- Fills 13.5 mm of a bolt's grip in a flexible shaft coupling, between a pack washer and either the bolt head or the nut.
- Stands in the middle of a 30 mm hole in the opposite flange and must not touch it in normal running.
- If the flexible pack breaks, it meets the wall of that hole and drives on for a short while, before the head or nut does. Both are 22 mm over corners.
- Peak torque then puts about 18.4 kN on each, if eight share it evenly.
- Bolt: 12.98 mm shank, 0.6 mm radius under the head, preload about 65 kN. Head and nut bear on an 18.8 mm circle.
- Fitters won't check which way round it goes.
- The coupling isn't balanced after assembly. 6,400 a year.

At 23 mm across, this plain ring stands 0.5 mm proud of the head and nut corners all round, so it touches first. It still has 3.5 mm of free space in the hole.

Both ends are alike, so it can't be fitted wrongly. Each end of the 13.2 mm bore has a 0.7 mm chamfer, which clears the radius under the bolt head whichever end meets it. The bore is only 0.2 mm over the shank, so the ring can't sit far off centre and upset the balance.

Preload presses the nut on about 112 mm² of its face, some 580 MPa, so the ring is 42CrMo4, hardened. It is turned and parted from bar. Both faces are then ground parallel, because a wedge-shaped ring would bend the bolt as it is tightened.

CAD program (CadQuery, mm):

```python
"""Overload collar."""

import cadquery as cq

FLANGE_T = 13.5
EDGE = 0.5
SEAT_CHAMFER = 0.7  # clears the radius under a bolt's head
COLLAR_D = 23
COLLAR_BORE = 13.2

collar = (
    cq.Workplane("XY")
    .circle(COLLAR_D / 2)
    .extrude(FLANGE_T)
    .faces("<Z or >Z")
    .edges()
    .chamfer(EDGE)
    .cut(cq.Workplane("XY").circle(COLLAR_BORE / 2).extrude(FLANGE_T))
)
collar = (
    collar.faces("<Z or >Z")
    .edges(cq.selectors.RadiusNthSelector(0))
    .chamfer(SEAT_CHAMFER)
)

result = collar
```
